A four-wheeled carrier on a bridge inspection robot hangs between two trolleys, each on one cross pin. Measured from the rail's middle plane, the carrier's two 12 mm steel plates have their inner faces at 80 mm either side, bored 20 mm. The trolley's two 12 mm plates lie inside them, outer faces at 78 mm, with dry flanged bushes of 20 mm bore. The trolley must rock freely by 1° each way. In a storm the pin carries 10 kN, shared by both sides. It stands in rain and salt air, and must come out with ordinary spanners. Eight are needed a year.

Each side passes 5 kN from one plate to the next, whose middles are 14 mm apart. That bends the pin with 70 N m: 89 MPa at 20 mm diameter. A 16 mm pin would see 174 MPa, close to the 205 or so at which soft 316 yields. I turn it from 316, which needs no coating that the bushes could wear off.

The joint must not be clamped, or the trolley would bind. So the 19.96 mm shank runs 184.5 mm under the head, half a millimetre more than the 184 mm over the plates, and the nut stops on its shoulder. The tail is M16 with a 4 mm relief 13 mm in diameter; a thick washer spans the relief, so the nut sits on full thread. The head is milled to a 27 mm hexagon, 8 mm high.

The part in CadQuery (millimetres):

```python
"""Trolley pin. It lies along z, with its tail toward minus z. The origin is under the head, on the carrier's outer face, 92 mm from the rail's middle plane."""

import math

import cadquery as cq

PLATE = 12  # frames, flanges and lugs
PLAY = 0.5  # along a pivot pin
PIN_D = 20
MAIN_PIN_D = 25
CROWN_PIN_D = 30
PIN_FIT = 0.04
PIN_HEADS = {12: (32, 27, 8), 16: (32, 27, 8), 20: (42, 36, 10)}  # by thread: diameter, across flats, height
PIN_TAILS = {12: (9.4, 4, 26), 16: (13, 4, 30), 20: (16.4, 5, 35)}  # by thread: the relief's diameter and length, whole length
BALL = (25, 40.7, 47, 28, 18)
LUG_SLEEVE_L = 30
CROWN_BUSH = (30, 34, 16, 42, 2)
SIDE_GAP = 2  # between plates that turn on each other
TROLLEY_X = 72  # middle planes of the plates, from the rail outward
ROCKER_X = TROLLEY_X + PLATE + SIDE_GAP
YOKE_T = 130
PINS = {"Wheel axle": (PIN_D, 2 * TROLLEY_X + PLATE, 16), "Trolley pin": (PIN_D, 2 * ROCKER_X + PLATE, 16), "Arm pin": (PIN_D, PLATE + SIDE_GAP, 12),
        "Rocker pin": (MAIN_PIN_D, BALL[3] + 2 * LUG_SLEEVE_L, 20), "Lower pin": (MAIN_PIN_D, 2 * TROLLEY_X + PLATE, 20),
        "Crown pin": (CROWN_PIN_D, YOKE_T + 2 * (CROWN_BUSH[2] - CROWN_BUSH[4] - PLATE), 20), "Catch pin": (PIN_D, YOKE_T, 16)}
CLAMPED = ("Wheel axle", "Rocker pin")  # their nuts clamp the inner rings; the others stop on a shoulder


def turned(profile):
    """A round piece about z from its half section (radius, z)."""
    return cq.Workplane("XZ").polyline(profile).close().revolve(360, (0, 0, 0), (0, 1, 0))


def pin_shoulder(name):
    return -PINS[name][1] + (1 if name in CLAMPED else -PLAY)


def pin_profile(name):
    """A headed pin with a threaded tail, as turned."""
    d, _, m = PINS[name]
    (head_d, _, high), (neck_d, relief, length), shoulder = PIN_HEADS[m], PIN_TAILS[m], pin_shoulder(name)
    r, head, tail, neck = (d - PIN_FIT) / 2, head_d / 2, m / 2, neck_d / 2
    return [(0, high), (head - 1, high), (head, high - 1), (head, 0), (r, 0), (r, shoulder + 0.5), (r - 0.5, shoulder), (neck, shoulder),
            (neck, shoulder - relief), (tail, shoulder - relief - tail + neck), (tail, shoulder - length + 1.5), (tail - 1.5, shoulder - length), (0, shoulder - length)]


name = "Trolley pin"

head_d, flats, high = PIN_HEADS[PINS[name][2]]
around_hex = cq.Workplane("XY").circle(head_d).polygon(6, flats / math.cos(math.pi / 6)).extrude(high)

result = turned(pin_profile(name)).cut(around_hex)
```
